On a small crawler robot, an idle nylon horn swings 32° each way beneath a 1.6 mm phenolic board that rests on the horn's hub. This part is the journal between them. From the hub's face as datum, a splined socket 3.3 mm across its teeth goes down 2.0 mm to a floor with a 2.2 mm hole, and the board above has a 3.1 mm hole. An M2 screw comes up through everything to two nuts on top, which must turn with the horn and never clamp the board, though board and socket vary by a tenth or two. The sideways load is 2.4 N at stall; ten are needed a year, for dry indoor use.

The nuts must stop on something other than the board, so the sleeve stands on the socket's floor and rises past the board's top. Its length is 2.0 + 1.6 + 0.4 = 4.0 mm. The last 0.4 mm is end play, which covers the scatter in board and socket.

The 3.2 mm foot centres itself between the spline teeth. It is wider than the board's hole, so it stops 1.6 mm up, with a short cone to 1.7 mm, safely below the hub's face. Above it a 3.0 mm journal runs in the 3.1 mm hole. At 2.4 N the pressure is only 2.4 / (3.0 × 1.6) = 0.5 MPa.

The bore is 2.1 mm for the screw. The part is turned from 303 stainless, which leaves a sound wall of 0.45 mm.

The foot bears on only 3.3 mm² of nylon, about 30 MPa for each 100 N. The first nut therefore goes on finger-tight and the second locks against it.

CAD program (build123d, mm):

```python
"""Pivot sleeve, foot down. z = 0 is the socket's floor, 2.0 mm below the hub's face."""

from build123d import *

BOARD_T = 1.6
PIVOT_HOLE_D = 3.1  # the pivot sleeve turns in it
SOCKET_DEPTH = 2.0
SPLINE_ROOT_D = 3.3
BUSH_BORE_D = 2.1
BUSH_EDGE = 0.1
JOURNAL_D, FOOT_D, FOOT_H = PIVOT_HOLE_D - 0.1, SPLINE_ROOT_D - 0.1, 1.6  # the pivot sleeve runs in the board and stands in the idler horn's socket
PIVOT_END_PLAY = 0.4  # takes up the scatter of board and socket, and the sleeve's bedding into the nylon
SLEEVE_L = SOCKET_DEPTH + BOARD_T + PIVOT_END_PLAY


def pivot_sleeve_profile():
    """Radius and height along the outside, from the foot up to the end that takes the nuts."""
    foot, journal = FOOT_D / 2, JOURNAL_D / 2
    return [(foot - BUSH_EDGE, 0), (foot, BUSH_EDGE), (foot, FOOT_H), (journal, FOOT_H + BUSH_EDGE), (journal, SLEEVE_L - BUSH_EDGE), (journal - BUSH_EDGE, SLEEVE_L)]


with BuildPart() as sleeve:
    with BuildSketch(Plane.XZ):
        Polygon((BUSH_BORE_D / 2, 0), *pivot_sleeve_profile(), (BUSH_BORE_D / 2, SLEEVE_L), align=None)
    revolve(axis=Axis.Z)

result = sleeve.part
```
